- Passes the force of a wave spring squarely to the sliding outer ring of a spindle bearing.
- Datum: the bearing's front face, on the axis. The spring's rear end is 1.5 mm ahead of it.
- Bearing: outer ring 22 mm outside and 17.9 mm inside. Its inner ring, 14.1 mm outside, turns at 22,990 rpm and mustn't be touched.
- Spring: 21.5 mm outside, 18 mm bore, 5 mm long as fitted, 35 N. It needs centring.
- Both sit in a 22.01 mm bore. The ring must slide there by some hundredths as the shaft warms. A 13 mm spacer turns through the middle.
- Greased, clean space.
- 300 a year.

A wave spring presses hardest at its crests. Between it and the bearing I put a stiff flat washer, 1.5 mm thick, which spreads the 35 N round the outer ring.

At 21.9 mm outside, it slides freely in the 22.01 mm bore. The bore of the ring is 15.5 mm, which clears the turning inner ring by 0.7 mm all round. A collar on the spring's side, 17.5 mm across and 2 mm long, enters the spring with 0.25 mm of play a side and keeps it central.

The ring is turned from 42CrMo4 bar. Only the face toward the bearing is ground, because a tilted face would tilt the outer ring. The spring's side can stay as turned.

The part in CadQuery (millimetres):

```python
"""Thrust ring. z = 0 is the face on the spring, and z points to the bearing, whose front face (the datum) is at z = 1.5."""

import cadquery as cq

REAR_BEARING = (10, 22, 6, 3.2)  # 71900 C, its outer ring slides
RING_L, RING_PILOT, RING_PILOT_L, RING_BORE = 1.5, 17.5, 2, 15.5
RING_D = REAR_BEARING[1] - 0.1

ring = (
    cq.Workplane("XY")
    .circle(RING_D / 2)
    .circle(RING_BORE / 2)
    .extrude(RING_L)
    .union(
        cq.Workplane("XY")
        .circle(RING_PILOT / 2)
        .circle(RING_BORE / 2)
        .extrude(-RING_PILOT_L)
    )
)

result = ring
```
